The hollow beam of a robot's gripper needs a floor that carries the gripper unit and its valves underneath. The beam's two side sheets are 124 mm apart, and their level lower edges run from 285 to 670 mm, counted from the robot's flange. A valve block hangs at 360 mm on four M6 screws, 90 mm apart along the beam and 80 across, which reach 10 mm beyond its flange. The gripper unit hangs at 610 mm on four M8 screws, 80 by 60 mm, also 10 mm beyond. It lifts castings of 30 kg, held 70 mm further out than its middle. Between the two units, four lines of 6 and 7 mm, spread over 41 mm, pass up into the beam. Twelve a year.

Everything hangs from threads in this plate, so they set its thickness. At 10 mm the M6 and M8 screws use the full plate and end flush, with no nuts to hold inside a closed beam. The threads go right through and are drilled in a jig.

The casting's 294 N acts 70 mm ahead of the unit's middle. That is 21 N m, or about 130 N on each of the two front screws, plus 74 N each for the weight. It is a light load for M8 in 10 mm of aluminium.

I use 5052-H32, which is laser cut and keeps its strength reasonably well next to the welds. The plate is 385 x 124 mm. It fits between the side sheets and runs the full length of their lower edges, so it also stiffens the beam.

A 50 mm hole at 485 mm, midway between the two units, lets the four lines through side by side with room at the edges.

The model, in CadQuery:

```python
"""Gripper pad."""

import cadquery as cq

GRIP_PLATE, GRIP_WIDE, GRIP_SHEET, GRIP_PAD = 15, 132, 4, 10
GRIP_SIDE = [(GRIP_PLATE, 100), (305, 115), (615, 38), (680, -90), (670, -140), (285, -140), (GRIP_PLATE, -90)]
VALVE_X = 360
CHUCK_X = 610


def corners(wide, high):
    return [(x * wide / 2, y * high / 2) for x in (-1, 1) for y in (-1, 1)]


VALVE_SPOTS = corners(90, 80)
GRIP_INSIDE = GRIP_WIDE - 2 * GRIP_SHEET
PAD_PORT = (VALVE_X + CHUCK_X) / 2
PAD_SPAN = (GRIP_SIDE[5][0], GRIP_SIDE[4][0], -GRIP_INSIDE / 2, GRIP_INSIDE / 2)
CHUCK_SPOTS = corners(80, 60)

# threads stand at their major diameter
result = (
    cq.Workplane("XY", origin=(PAD_SPAN[0], PAD_SPAN[2], 0))
    .box(PAD_SPAN[1] - PAD_SPAN[0], PAD_SPAN[3] - PAD_SPAN[2], GRIP_PAD, centered=False)
    .faces(">Z").workplane(origin=(PAD_PORT, 0, GRIP_PAD))
    .hole(50)
    .faces(">Z").workplane(origin=(VALVE_X, 0, GRIP_PAD))
    .pushPoints(VALVE_SPOTS)
    .hole(6)
    .faces(">Z").workplane(origin=(CHUCK_X, 0, GRIP_PAD))
    .pushPoints(CHUCK_SPOTS)
    .hole(8)
)
```
